- Keeps spray and grit out of the seam between a fixed aluminium housing and a cap that swings 40 degrees on it.
- Datum: the housing's front rim face; forward is positive.
- Housing rim, as cast: 60.4 mm bore, narrowing rearward by 2 degrees a side; 64.7 mm outside.
- A notch in the rim, 6.5 mm wide and 6.5 mm deep, has to be closed on the inside. Seen from the front, it lies anticlockwise of the radius used as angular datum, with its near flank 1.5 mm away.
- Cap: rim face at +2.5 mm, 61 mm bore, narrowing forward by 3 degrees a side. It may sit 0.6 mm nearer or farther and must never be clamped.
- A coil spring, 57 mm outside, works within.
- No load except its own grip. -40 to 120 °C, oil.
- Needed: 60,000 a year.

A rubbing seal would add friction to the swing, so this ring makes a labyrinth instead. It stays in the housing and laps 3.5 mm into the cap, with about 0.36 mm of play all round.

PA6-GF30 bears 120 °C and oil, and grows about as much as aluminium, so neither grip nor play changes much with heat. It is injection moulded and parted at the lip.

The rear skirt follows the housing's 2 degree taper with 0.04 mm of grip on the radius. A lip 1.4 mm thick and 64.4 mm across sits on the rim and leaves 1.1 mm to the cap, more than its 0.6 mm tolerance. A key 6.1 mm wide fills the inner part of the notch and stops the ring from turning.

The bore is 58.4 mm at the rim and opens by 0.5 degrees toward both ends, which clears the spring and frees the cores. The skirts are about 0.7 mm thick at their ends.

That grip alone is not enough. The cast bore and the moulded skirt can each be off by about 0.15 mm on the diameter, together 0.15 mm on the radius, so at worst a plain skirt sits 0.11 mm loose and the ring can slide forward against the cap. The rear skirt therefore has six crush ribs along its outside, clear of the key, 0.5 mm wide and 0.2 mm proud. At worst they still grip by 0.09 mm. At the tight end they overlap the bore by 0.39 mm: the ribs crush, and the skirt gives the other 0.19 mm, 0.6% of its radius. A ramp at their rear ends leads them into the bore.

The model, in OpenSCAD:

```openscad
/* Seal ring. Pushed into the housing's rim, whose notch it closes. It laps into the cap, which makes the seam a labyrinth.
z points forward, with the housing's rim face at z = 42, and x points along the radius used as angular datum. */

$fn = 96;

DRAFT_CORE = 2;
DRAFT_IN = 3;
CUP_TOP = 42;
BORE_R = 30.2;
LUG_TOP = 35.5;
NOTCH_FROM = 1.5;
NOTCH_TO = 8;
CAP_BORE_R = 30.5;
LIP_R = 32.2;
LIP_T = 1.4;
RING_BORE_R = 29.2;
RING_REAR = 34.5;
RING_FRONT = 48;
RING_GRIP = 0.04;
RING_PLAY = 0.3;
// crush ribs, for the scatter of the cast bore and the skirt
RIBS = 6;
RIB_W = 0.5;
RIB_H = 0.2;
RIB_REAR = 35;
eps = 0.01;

// How far a face at that angle moves aside over that height.
function lean(height, angle) = height * tan(angle);

// A profile of (radius, z) points, revolved about the Z axis.
module turned(points) {
    rotate_extrude($fn = 360) polygon(points);
}

// A block with round corners, from z0 to z1, that narrows towards z0.
module bar(x0, x1, y0, y1, z0, z1, r = 0.8) {
    hull()
        for (x = [x0 + r, x1 - r], y = [y0 + r, y1 - r])
            translate([x, y, z0])
                cylinder(h = z1 - z0, r1 = r - lean(z1 - z0, DRAFT_IN), r2 = r);
}

lip = CUP_TOP + LIP_T;
collar = CAP_BORE_R - RING_PLAY;
grip = BORE_R + RING_GRIP;

module body() {
    turned([
        [0, RING_REAR],
        [grip - lean(CUP_TOP - RING_REAR, DRAFT_CORE), RING_REAR],
        [grip, CUP_TOP],
        [LIP_R, CUP_TOP],
        [LIP_R, lip],
        [collar, lip],
        [collar - lean(RING_FRONT - lip, DRAFT_IN), RING_FRONT],
        [0, RING_FRONT],
    ]);
}

module lug() {
    bar(BORE_R - 2, BORE_R + 0.6, NOTCH_FROM + 0.2, NOTCH_TO - 0.2,
        LUG_TOP + 0.3, CUP_TOP + eps);
}

module bore() {
    rear_r = RING_BORE_R + lean(CUP_TOP - RING_REAR, 0.5);
    front_r = RING_BORE_R + lean(RING_FRONT - CUP_TOP, 0.5);
    turned([
        [0, RING_REAR - eps],
        [rear_r, RING_REAR - eps],
        [rear_r, RING_REAR],
        [RING_BORE_R, CUP_TOP],
        [front_r, RING_FRONT],
        [front_r, RING_FRONT + eps],
        [0, RING_FRONT + eps],
    ]);
}

// Crush ribs along the rear skirt, with a ramp at the rear that leads them into the bore
crest = grip + RIB_H;

module rib() {
    rotate([90, 0, 0])
        linear_extrude(height = RIB_W, center = true)
            polygon([
                [RING_BORE_R, RIB_REAR],
                [crest - lean(CUP_TOP - RIB_REAR - 1, DRAFT_CORE), RIB_REAR + 1],
                [crest, CUP_TOP],
                [crest, CUP_TOP + eps],
                [RING_BORE_R, CUP_TOP + eps],
            ]);
}

difference() {
    union() {
        body();
        for (angle = [30 : 360 / RIBS : 359])  // from 30 degrees, clear of the key
            rotate([0, 0, angle]) rib();
        lug();
    }
    bore();
}
```
